This piece carries a 28 x 28 x 1.2 mm camera board and the servo that tilts it. Datum: the tilt axis on the car's centre plane; x to the tail, y to the right, z up, with the camera looking ahead.

- The servo's case fills x = -6.1 to 6.1. Its ears lie against y = 2.3, with holes at z = -9 and 19. Screws of 1.7 mm reach 3.6 mm past them.
- On the left, a fixed 4 mm pin on the axis runs from y = -16.3 to -18.6.
- The arm behind that pin fills y = -13.8 to -16.3. Its front edge is 4 mm behind the axis, from 3 to 12.6 mm below it.
- A right arm begins at y = 13.8.
- Parts low on the holder must stay within 13.3 mm of the axis.

It turns 90 degrees up and down, and the servo stalls at 0.15 N m. The board is stuck on with 0.2 mm tape and must sit straight. Make 3,000 a year.

Looking straight down decides where the camera goes. The board's lower edge then swings back toward the left arm. I set that edge 3.4 mm below the axis, which clears the arm by about 0.6 mm, and a small ledge places it there. Sideways, the holder fills the space from the pin to the right arm, so the board's middle lies 2.5 mm left of centre.

The back is a 1.6 mm nylon wall just ahead of the servo. Two wings with sloped tips guide the board in, 28.4 mm apart, and a slot beside each lets it spring. They keep the board straight while the tape holds it.

Behind, two lugs meet the servo's ears. They are 3.6 mm thick, just what the screws reach, and share the stall torque as 0.15 / 0.028 = 5.4 N each. On the left a gusset carries the 4.2 mm eye for the pin. Two small prongs on the tongue take a lead. One injection moulding, with slides for the cross holes, makes it all.

The part in CadQuery (millimetres):

```python
"""Camera holder."""

import math
import cadquery as cq

DRAFT = 1
FINE_DRAFT = 0.6
TAP_PILOT = 1.35
RUN = 0.2
SERVO_L = 23
SERVO_END = -6.5
EAR_Z = 11
EAR_T = 2.4
EAR_PITCH = 28
SERVO_MID = SERVO_END + SERVO_L / 2
TILT_SERVO_Y = 15.7
PIVOT_D = 4
HOLDER_Y, HOLDER_BACK, HOLDER_T, HOLDER_TOP, HOLDER_LOW, HOLDER_CORNER = -2.5, -6.2, 1.6, 27, -2.5, 8
TONGUE_LEFT, TONGUE_RIGHT, TONGUE_END = -12.3, 8, -10
CLIP_Z, CLIP_H, CLIP_L, CLIP_RAMP, CLIP_TIP = 7.2, 15.5, 9.4, 3, 0.8
SLOT_W, SLOT_LOW, SLOT_TOP = 1.5, 3, 21
PRONG_Y, PRONG_W, PRONG_L, PRONG_T, PRONG_ZS = -11, 2, 1.5, 0.9, (-8.5, -6.3)
EYE_R, GUSSET_TOP, LUG_R, LUG_T, LUG_HEEL = 3.9, 8.5, 2.2, 3.6, -4
CAMERA = 28
CAMERA_Z = 10.6
HOLDER_FRONT = HOLDER_BACK - HOLDER_T
HOLDER_HALF = CAMERA / 2 + RUN + HOLDER_T
SIDES = (-1, 1)


def window(u0, u1, v0, v1, plane):
    return cq.Workplane(plane).moveTo((u0 + u1) / 2, (v0 + v1) / 2).rect(abs(u1 - u0), abs(v1 - v0))


def polar(radius, angle, centre=(0, 0)):
    return centre[0] + radius * math.cos(math.radians(angle)), centre[1] + radius * math.sin(math.radians(angle))


LUG_Y = TILT_SERVO_Y - EAR_Z - EAR_T
LUG_HOLES = [SERVO_MID + side * EAR_PITCH / 2 for side in SIDES]

left, right = HOLDER_Y - HOLDER_HALF, HOLDER_Y + HOLDER_HALF
back = cq.Plane(origin=(HOLDER_BACK, 0, 0), xDir=(0, 1, 0), normal=(1, 0, 0))
front = cq.Plane(origin=(HOLDER_FRONT, 0, 0), xDir=(0, -1, 0), normal=(-1, 0, 0))

holder = (
    cq.Workplane(back)
    .polyline([(left, -EYE_R), (left + HOLDER_T, -EYE_R), (left + HOLDER_T, HOLDER_LOW), (TONGUE_LEFT, HOLDER_LOW),
               (TONGUE_LEFT, TONGUE_END), (TONGUE_RIGHT, TONGUE_END), (TONGUE_RIGHT, HOLDER_LOW),
               (right, HOLDER_LOW), (right, HOLDER_TOP), (left, HOLDER_TOP)])
    .close()
    .extrude(-HOLDER_T)
)
holder = holder.edges("|X and >Z").fillet(HOLDER_CORNER)
holder = holder.edges("|X and <Z").fillet(1)
holder = holder.edges("|X").edges(
    cq.selectors.BoxSelector((HOLDER_FRONT - 1, TONGUE_RIGHT - 0.5, HOLDER_LOW - 0.5),
                             (HOLDER_BACK + 1, right + 0.5, HOLDER_LOW + 0.5))
).fillet(1)

# Two wings with lead-in ramps, each beside a slot that lets it spring, and a ledge place the 28 x 28 mm camera board on its tape
wall, tip = CAMERA / 2 + RUN, HOLDER_FRONT - CLIP_L
clip = [(HOLDER_FRONT, wall), (tip + CLIP_RAMP, wall + 0.1), (tip, HOLDER_HALF - 0.15 - CLIP_TIP), (tip, HOLDER_HALF - 0.15), (HOLDER_FRONT, HOLDER_HALF)]
for side in SIDES:
    wing = (
        cq.Workplane("XY", origin=(0, 0, CLIP_Z))
        .polyline([(x, HOLDER_Y + side * y) for x, y in clip])
        .close()
        .extrude(CLIP_H / 2, both=True)
        .intersect(window(-CAMERA, CAMERA, CLIP_Z - CLIP_H / 2, CLIP_Z + CLIP_H / 2, front).extrude(CLIP_L, taper=DRAFT))
    )
    slot = window(HOLDER_Y + side * wall, HOLDER_Y + side * (wall - SLOT_W), SLOT_LOW, SLOT_TOP, back).extrude(-HOLDER_T)
    holder = holder.union(wing).cut(slot)
ledge = CAMERA_Z - CAMERA / 2
holder = holder.union(window(-HOLDER_Y - 3, -HOLDER_Y + 3, ledge - HOLDER_T, ledge, front).extrude(2.8))

# Two prongs of a lead clip at the foot of the tongue
for z in PRONG_ZS:
    holder = holder.union(
        window(-PRONG_Y - PRONG_W / 2, -PRONG_Y + PRONG_W / 2, z - PRONG_T / 2, z + PRONG_T / 2, front).extrude(PRONG_L)
    )

# Gusset with the eye that runs on the fixed pin at the left
gusset = (
    cq.Workplane("XZ")
    .polyline([(HOLDER_BACK, -EYE_R), polar(EYE_R - 0.1, -88), polar(EYE_R - 0.1, 50), (HOLDER_BACK, GUSSET_TOP)])
    .close()
    .extrude(CAMERA, both=True)
    .union(cq.Workplane("XZ").circle(EYE_R - 0.1).extrude(CAMERA, both=True))
    .cut(cq.Workplane("XZ").circle((PIVOT_D + RUN) / 2).extrude(CAMERA, both=True))
    .intersect(window(left, left + HOLDER_T, -CAMERA, CAMERA, back).extrude(EYE_R - HOLDER_BACK, taper=FINE_DRAFT))
)
holder = holder.union(gusset)

# Lugs for the servo's ears, 28 mm apart
low, high = LUG_HOLES
roots = {low: [(HOLDER_BACK, low + LUG_R + 0.15), (HOLDER_BACK, TONGUE_END), (LUG_HEEL, low - LUG_R - 0.1)],
         high: [(HOLDER_BACK, HOLDER_TOP - 3), (HOLDER_BACK, high - LUG_R - 0.15)]}
for z, root in roots.items():
    lug = (
        cq.Workplane("XZ")
        .polyline([*root, polar(LUG_R, -89, (0, z)), polar(LUG_R, 89 if z == low else 60, (0, z))])
        .close()
        .extrude(2 * LUG_T, both=True)
        .union(cq.Workplane("XZ").moveTo(0, z).circle(LUG_R).extrude(2 * LUG_T, both=True))
        .cut(cq.Workplane("XZ").moveTo(0, z).circle(TAP_PILOT / 2).extrude(2 * LUG_T, both=True))
        .intersect(window(LUG_Y - LUG_T, LUG_Y + 0.04, -CAMERA, CAMERA, back).extrude(LUG_R - HOLDER_BACK, taper=FINE_DRAFT))
    )
    holder = holder.union(lug)

result = holder
```
